A driving camera's housing plugs into the open end of a folded sheet beam, 72 mm wide and 37 mm high inside. Rain and hose water that creep in past the housing must not get further, because the beam leads to the batteries. The housing's plug is 72 × 33.8 mm and has a flat rear face round a hollow of 62 × 26 mm, through which a cable runs. Seal the plug's rear face against all four walls of the beam. The seal goes in along with the housing, is pushed 18 mm deep and must survive being taken out for service. Two cameras per robot make 80 pieces a year.

The plug leaves 1.6 mm open above and below it, and a folded beam is never exact, so the seal has to be soft and a little too big. It is a frame of closed-cell EPDM foam, 3 mm thick, bonded by its face to the rear of the plug.

Outside it measures 73.8 × 38.8 mm, which is 0.9 mm over the opening on each side. The strip is 6 mm wide, so the walls squeeze it on its edge by 15%. That is light enough for the housing to be pushed in by hand.

The window is 61.8 × 26.8 mm and leaves the hollow open for the cable. Its corners have 2 mm radii so that the foam doesn't tear there. The frame is cut flat on the laser; 80 a year don't pay for a moulded seal.

The part in OpenSCAD (millimetres):

```openscad
// Camera gasket.

$fn = 96;

// a foam seal is bonded by its face and squeezed on its edge
FOAM_T = 3;
FOAM_W = 6;
FOAM_SQUEEZE = 0.9;

LID_TOP = 181;
LID_T = 2;
CAMERA_BEAM_Y = 38;
CAMERA_BEAM_TOP = 220;

eps = 0.01;

module oblong(u0, u1, v0, v1, radius) {
    translate([u0 + radius, v0 + radius])
        offset(r = radius)
            square([u1 - u0 - 2 * radius, v1 - v0 - 2 * radius]);
}

u0 = LID_T - CAMERA_BEAM_Y;
u1 = CAMERA_BEAM_Y - LID_T;
half = (CAMERA_BEAM_TOP - LID_T - LID_TOP) / 2;

over = FOAM_SQUEEZE;
inset = FOAM_W - FOAM_SQUEEZE;

difference() {
    linear_extrude(FOAM_T)
        oblong(u0 - over, u1 + over, -half - over, half + over, 1);
    translate([0, 0, -eps])
        linear_extrude(FOAM_T + 2 * eps)
            oblong(u0 + inset, u1 - inset, inset - half, half - inset, 2);
}
```
